- Three of these stop a rope-guiding nut from turning with a hoist's drum while it slides along them.
- They stand on a 132 mm circle round the drum, in an aluminium gear case, in holes 10 mm wide and 18 mm deep.
- The nut's slots are 10.2 mm wide.
- A 6 mm steel ring is held at their tips, 76 mm from the case, and must come off for service.
- At worst the drive pushes the nut against the ring's buffers with 120 Nm: about 600 N sideways on each pin, some 60 mm from the case, and an estimated 4 kN of pull along it.
- Dry, indoors.
- 600 a year.

Sideways load governs. If the ring gave no help, 600 N at 60 mm would bend the pin with 36 Nm; a 10 mm bar has a modulus of 98 mm³, so that is 370 MPa, and the 4 kN pull adds 50 MPa. Together that is 420 MPa. Mild steel would bend, and soft-annealed alloy steel might, so I use 42CrMo4 bought quenched and tempered, which yields at about 900 MPa in this size.

Bright bar already has the size and surface that the slots need, with 0.2 mm of play. Only the ends are worked. The last 18 mm is skimmed to 9.97 mm and bonded into the case; the bond has 565 mm² and sees about 7 MPa under the 4 kN pull.

The tip is tapped M5, 13 mm deep, so a screw holds the ring and lets it off again. The free length is 76 mm, and the ring rests on the three flat ends.

The model, in OpenSCAD:

```openscad
// Guide pin. Bonded into the gear case, it keeps the guide nut from turning; its tip carries the end ring.

$fn = 96;

SLIP = 0.03;  // play of a pilot or a sliding seat, on the diameter
TAP_D = 5;
TAP_DEPTH = 13;  // blind tapped hole, to the end of the full diameter
GUIDE_PIN_D = 10;
GUIDE_PIN_SEAT = 18;
GUIDE_PIN_LENGTH = 76;
edge = 0.5;  // chamfer of the outer corners
eps = 0.01;

// Half section of the turned pin, its end corners chamfered.
module half_section() {
    r = GUIDE_PIN_D / 2;
    seat_r = (GUIDE_PIN_D - SLIP) / 2;
    polygon([
        [0, -GUIDE_PIN_SEAT],
        [seat_r - edge, -GUIDE_PIN_SEAT],
        [seat_r, -GUIDE_PIN_SEAT + edge],
        [seat_r, 0],
        [r, 0],
        [r, GUIDE_PIN_LENGTH - edge],
        [r - edge, GUIDE_PIN_LENGTH],
        [0, GUIDE_PIN_LENGTH]
    ]);
}

difference() {
    rotate_extrude() half_section();
    translate([0, 0, GUIDE_PIN_LENGTH - TAP_DEPTH])
        cylinder(d = TAP_D, h = TAP_DEPTH + eps);
}
```
